We need the rear wall of a drone's 5 litre solution tank, 50 a year. The tank is a welded trough of 0.8 mm 5052 aluminium. Measure from the middle of its keel's underside.

The trough is 330 mm wide outside. Its keel is flat for 30 mm, then the floor rises at 12° to upright sides. A lid closes it at 84 mm height and overhangs the sides by 3 mm.

A filler pipe, 40 mm outside, enters through this wall at 28 mm to the right and 57.8 mm up. A bracket on the frame holds the pipe 110 mm behind this wall. The filler neck stands at the pipe's outer end, 226 mm behind the wall, and a full 5 kg can may be set down on it.

The tank holds an oil-based solution at 0.1 bar, and a relief valve opens at 0.15 bar. All seams must be tight.

Tight seams in thin sheet come first. I use the trough's own alloy and gauge, 0.8 mm 5052, so both edges melt alike. The wall follows the trough's outline but stands 1 mm outside it along sides and floor. That ledge gives the welder a corner to fill and forgives small errors in the bends. The top edge is level with the trough, so the lid lies flat across both.

Taken as a long strip 84 mm high, clamped at its edges, the wall sees 0.01 × 84² / (2 × 0.8²) = 55 MPa at 0.1 bar and 83 MPa at relief. The true figure is lower, because the wall is only about 52 mm high at the sides. The stress peaks at the welded edges, where the heat anneals the sheet, and annealed 5052 may yield from about 65 MPa. So the edges can take a slight set at relief, but the wall holds: it would give way only at 16 × (65 × 0.8² / 4) / 84² = 0.024 MPa, or 0.24 bar.

The filler hole is 40.2 mm, a close fit for welding. Laser cutting gives outline and hole in one step.

A full can on the neck, 50 N, tips the pipe about its bracket and pushes the wall upward with 50 × (226 − 110) / 110 = 53 N. That lies in the sheet's own plane and puts only about 0.5 MPa on the pipe's seam. But the bracket gives a little, so the pipe also tilts and bends the 6 mm strip above the hole. I have no figure for that: set a full can on the first tank's neck, then check this seam for leaks at 0.15 bar.

The part in CadQuery (millimetres):

```python
"""Tank back."""

import math
import cadquery as cq

SIDE_Z = 628
CLAMP_RISE = 12.5
BEND_R = 1
PLATE_T = 1.5
LOWER_Z = SIDE_Z - CLAMP_RISE - PLATE_T
TANK_W = 330
TANK_T = 0.8
TANK_H = 84
KEEL_W = 30
FLOOR_SLOPE = 12
TANK_TOP = LOWER_Z - TANK_T
KEEL_Z = TANK_TOP - TANK_H
FILLER_X = 28
FILLER_Z = 587
NECK_D = 40
SLOPE = math.radians(FLOOR_SLOPE)


def trough(inset):
    """The tank's section, so far inside its outer face; the keel's underside is y = 0."""
    half, keel = TANK_W / 2 - inset, KEEL_W / 2 - inset * math.tan(SLOPE / 2)
    right = [(keel, inset), (half, inset + (half - keel) * math.tan(SLOPE)), (half, TANK_H)]
    left = [(-x, y) for x, y in right[::-1]]
    return (
        cq.Sketch()
        .polygon([*right, *left, right[0]])
        .vertices("not >Y")
        .fillet(BEND_R + TANK_T - inset)
        .reset()
    )


x = FILLER_X
z = FILLER_Z
d = NECK_D

result = (
    cq.Workplane("XY")
    .placeSketch(trough(-1))
    .extrude(TANK_T / 2, both=True)
    .cut(
        cq.Workplane("XY")
        .center(x, z - KEEL_Z)
        .circle((d + 0.2) / 2)
        .extrude(TANK_T, both=True)
    )
)
```
